A cable duct runs round a square turning frame and cuts each corner at 45°. We need the plain corner section, 90 a year.

The long sections on both sides are open-topped channel, 50 wide and 38 high, in 1.5 mm galvanised sheet. Measured from the middle of this section along its outer wall, the outer walls meet at 192.3 mm either way, at an included angle of 135°. Bent links inside the outer walls join the sections. Each has an M5 thread 22 mm from the corner and 20 mm above the duct's underside. The section's underside rests on two rails, but nothing else fixes it. A flat lid closes the top and is held by two M6 screws, 62 mm either side of the middle. Cables up to 14 mm thick lie inside, under weld spatter.

The section has to continue its neighbours without a step, so it is cut from the same stock trunking: 50 x 38 x 1.5 mm, galvanised. That leaves only saw cuts and holes.

Both ends are mitred at 22.5°, half of the 45° turn. Each is cut 0.3 mm short along the wall, so a slightly long piece does not force the corner open. The outer wall is 384 mm long, the inner about 343.

The outer wall has a 5.5 mm hole 170.3 mm either side of the middle and 20 mm up, for the links' M5 screws. With a link at each end the short piece needs no screws into the rails. Two 8.7 mm holes in the floor, at 62 mm either side, take clinched M6 standoffs that reach up to the lid. The inner wall stays closed.

The part in FreeCAD (millimetres):

```python
"""Short duct."""

import math
import FreeCAD as App
import Part
from FreeCAD import Vector

CLEAR = {4: 4.5, 5: 5.5, 6: 6.6, 8: 9, 10: 11, 12: 13.5, 16: 17.5, 20: 22}  # ISO 273 medium
CLINCH_D = 8.7  # hole for a self-clinching nut or standoff M6
DUCT_OUT = 1150
DUCT_FLAT = 878
DUCT_W = 50
DUCT_H = 38
DUCT_T = 1.5
SLANT_HALF = (DUCT_OUT - DUCT_FLAT) / math.sqrt(2)
SHORT_LOCKS = (-62, 62)
LINK_HOLE = 22
LINK_Z = 20
MITRE_ANGLE, MITRE_GAP = 22.5, 0.3
MITRE = math.tan(math.radians(MITRE_ANGLE))


def mitred(half):
    """The plan of a section whose outer wall reaches to half."""
    outer, inner = half - MITRE_GAP, half - MITRE_GAP - DUCT_W * MITRE
    points = [
        Vector(-outer, -DUCT_W / 2, 0),
        Vector(outer, -DUCT_W / 2, 0),
        Vector(inner, DUCT_W / 2, 0),
        Vector(-inner, DUCT_W / 2, 0),
    ]
    return Part.Face(Part.makePolygon(points + points[:1]))


half = SLANT_HALF
locks = SHORT_LOCKS

duct = mitred(half).extrude(Vector(0, 0, DUCT_H))
duct = duct.cut(Part.makeBox(2 * half, DUCT_W - 2 * DUCT_T, DUCT_H, Vector(-half, -DUCT_W / 2 + DUCT_T, DUCT_T)))

holes = [Part.makeCylinder(CLINCH_D / 2, 3 * DUCT_T, Vector(x, 0, -DUCT_T)) for x in locks]
for way in (1, -1):
    start = Vector(way * (half - LINK_HOLE), -DUCT_W / 2 - DUCT_T, LINK_Z)
    holes.append(Part.makeCylinder(CLEAR[5] / 2, 3 * DUCT_T, start, Vector(0, 1, 0)))

result = duct.cut(holes).removeSplitter()
Part.show(result)
```
